In a triangular deck frame, two channel girders run toward each corner, and this piece ties them together about 255 mm before they bend to run parallel into it. The girders are 83 mm deep, of 4 mm sheet, with 45 mm flanges facing the frame's middle. With y from that middle toward the corner, their outer faces lie 410 mm from the middle, on lines whose normals point 30° above +x and −x. Both flanges of each girder have 9 mm holes at (±278, 288) for M8 screws. The links under the corner pull and push with up to 3 kN along x. All sheet is powder coated, and its folds scatter by some tenths of a millimetre. Yearly need: 180.

A tie that grips both flanges of both girders also keeps them from twisting. I make it a channel that slips over them: 4 mm S235, laser cut and folded, with 40 mm flanges reaching above and below.

Inside, it measures 84 mm over girders of 83. The 1 mm of play takes up the paint and the folds' scatter, and is packed with a shim at the lower screws, so tightening does not bend the flanges.

The flange ends are cut parallel to the girders and stop 6 mm short of their outer faces. The web ends in a tongue 68 mm high that enters between the girders' flanges, which are 75 mm apart.

The load is small: 3 kN on the flanges' flats alone, 2 × 23 × 4 mm beside the screw holes, gives 16 MPa. So nine triangular openings lighten the web. Around the screws both faces of the flanges stay bare, and those of the girders' flanges must too, since a joint clamped on paint would loosen.

The model, in build123d:

```python
"""Brace. Its flanges reach over and under those of two girders, and its web between them.

The web's outer face lies on z = 0, 312 mm from the frame's middle; z points to that middle, and y upward from half the brace's height.
"""

import math
from build123d import *

HANDS = (1, -1)  # right and left
SKEW = 30  # of the girders' normals above the x axis
CLEAR = {4: 4.5, 5: 5.5, 6: 6.6, 8: 9, 10: 11, 12: 13.5, 24: 26}  # clearance holes
FRAME_T = 4
GIRDER_R = 410
GIRDER_H = 83
TRUSS_SIDE = 56
TRUSS_PITCH = 54.5
BRACE_HOLES = 9
BRACE_R, BRACE_HALF, BRACE_TONGUE, BRACE_FLANGE, BRACE_SCREW = 312, 236, (280, 34), 40, (278, 288)
BRACE_PLAY = 1  # under the girders, for four coats and the folds' scatter; a shim of 0.5 or 1, as the gap turns out, then packs it


def sin(degrees):
    return math.sin(math.radians(degrees))


def cos(degrees):
    return math.cos(math.radians(degrees))


def both(points):
    """Each point and its mirror image."""
    return [(m * x, y) for x, y in points for m in HANDS]


def outline(corners):
    """A face through corners (x, y) or (x, y, radius)."""
    with BuildSketch(mode=Mode.PRIVATE) as shape:
        Polygon(*[c[:2] for c in corners], align=None)
        for c in corners:
            if len(c) > 2:
                fillet(shape.vertices().sort_by_distance((c[0], c[1], 0))[0], c[2])
    face = shape.sketch.face()
    return face if face.normal_at().Z > 0 else -face


def symmetric(half):
    """The face whose right half runs through these corners."""
    return outline([*half, *((-c[0], *c[1:]) for c in reversed(half) if c[0])])


def triangle(side, radius, point_up):
    """An equilateral opening, centred on its height."""
    h = side * cos(30) / 2 * (1 if point_up else -1)
    return outline([(-side / 2, -h, radius), (side / 2, -h, radius), (0, h, radius)])


def holes(points, d):
    """Round holes in the sketch that is open."""
    with Locations(*points):
        Circle(d / 2, mode=Mode.SUBTRACT)


def folded(flat, at, heading, angle, t):
    """The underside of the flange that leaves a flat at this point and heading; its y runs away from the fold."""
    axis = 2 * t if angle > 0 else -t
    return Plane(flat.location * Pos(at) * Rot(0, 0, heading - 90) * Pos(0, 0, axis) * Rot(angle, 0, 0) * Pos(0, 0, -axis))


def fold(flat, at, heading, angle, t, *spans):
    """Adds the fold itself to the part that is open, over each span along it, and gives the flange's plane."""
    edge = Plane(flat.location * Pos(at) * Rot(0, 0, heading - 90))
    axis = Axis(edge.from_local_coords((0, 0, 2 * t if angle > 0 else -t)), edge.x_dir * math.copysign(1, angle))
    for a, b in spans:
        section = Face(Wire.make_polygon([edge.from_local_coords(p) for p in ((a, 0, 0), (b, 0, 0), (b, 0, t), (a, 0, t))]))
        revolve(section, axis, abs(angle))
    return folded(flat, at, heading, angle, t)


def truss(count):
    """A row of triangular openings in the sketch that is open; the middle one points down."""
    for i in range(-(count // 2), count // 2 + 1):
        with Locations((i * TRUSS_PITCH, -1 if i % 2 == 0 else 1)):
            add(triangle(TRUSS_SIDE, 2, i % 2), mode=Mode.SUBTRACT)


t, edge, flange = FRAME_T, (GIRDER_H + BRACE_PLAY) / 2 - FRAME_T, BRACE_FLANGE - 2 * FRAME_T
root, tip = ((GIRDER_R - 6 - y * sin(SKEW)) / cos(SKEW) for y in (BRACE_R - 2 * t, BRACE_R - BRACE_FLANGE))
with BuildPart() as brace:
    with BuildSketch():
        Rectangle(2 * BRACE_HALF, 2 * edge)
        RectangleRounded(2 * BRACE_TONGUE[0], 2 * BRACE_TONGUE[1], 4)
        truss(BRACE_HOLES)
    extrude(amount=t)
    for up in HANDS:
        with BuildSketch(fold(Plane.XY, (0, up * edge), up * 90, 90, t, (-BRACE_HALF, BRACE_HALF))):
            add(symmetric(((root, 0, 4), (tip, flange, 4))))
            holes(both([(BRACE_SCREW[0], BRACE_R - 2 * t - BRACE_SCREW[1])]), CLEAR[8])
        extrude(amount=t)

result = brace.part
```
